A servo horn on a powered hand exoskeleton moves the thumb through a 1.2 mm steel rod. The rod's direction changes in two planes, so a small joint is needed between rod and horn. It turns in a 2.1 mm hole in the horn's arm, which is 1.5 mm thick, and is kept there by a DIN 6799 clip of size 1.5. The rod's end is bent at right angles and passes through the joint 2.8 mm above the horn's face; it reaches 2.4 mm past the joint's centre, and a 1.5 mm long sleeve on that end keeps it in. Push and pull reach 31 N. One is needed a year; it runs dry, indoors.

The joint needs two axes at right angles: a pin that turns in the horn, and a cross hole for the rod. Both fit on one turned piece of free-cutting brass, which runs dry against the horn's plastic and the steel rod.

The journal is 1.95 mm in diameter. It is 1.6 mm long to the clip's groove, so the 1.5 mm arm is held but not pinched. Above it, a 3 mm head starts with a 0.6 mm collar that bears on the horn. The rest is milled to a tongue 1 mm thick; half of that, the 1.5 mm sleeve and a little play fit within the rod's 2.4 mm. The cross hole is 1.25 mm and has 0.875 mm of metal above it and at least 0.79 mm beside it, where the round head narrows toward the tongue's faces.

The journal's root is the most loaded place: 31 N × 2.8 mm = 87 N·mm on 0.73 mm³, about 120 MPa.

The part in CadQuery (millimetres):

```python
"""Rod swivel."""

import cadquery as cq

swivel_d, swivel_h, tongue = 3, 4.3, 1  # head and tongue of the rod's swivel
hole_z, hole = 2.8, 1.25  # height and size of the hole in it; the thumb's long push rod is thicker, so that a stalled servo doesn't buckle it
COLLAR = 0.6
JOURNAL_D, JOURNAL_L, JOURNAL_PLAY = 2, 1.6, 0.1
GROOVE_D, GROOVE_W, SWIVEL_END = 1.5, 0.5, 0.7  # for an E-clip DIN 6799 1.5

journal, neck, head = (JOURNAL_D - JOURNAL_PLAY / 2) / 2, JOURNAL_L + GROOVE_W, swivel_d
part = (
    cq.Workplane("XZ")
    .polyline([
        (0, swivel_h), (0, -neck - SWIVEL_END), (journal - 0.2, -neck - SWIVEL_END), (journal, 0.2 - neck - SWIVEL_END), (journal, -neck), (GROOVE_D / 2, -neck),
        (GROOVE_D / 2, -JOURNAL_L), (journal, -JOURNAL_L), (journal, 0), (head / 2, 0), (head / 2, swivel_h),
    ])
    .close()
    .revolve(360, (0, 0, 0), (0, 1, 0))
)
for side in (-1, 1):
    part = part.cut(
        cq.Workplane("XY")
        .box(2 * head, head, swivel_h)
        .translate((0, side * (tongue + head) / 2, COLLAR + swivel_h / 2))
    )
part = part.cut(cq.Workplane("XZ").center(0, hole_z).circle(hole / 2).extrude(head / 2, both=True))

result = part
```
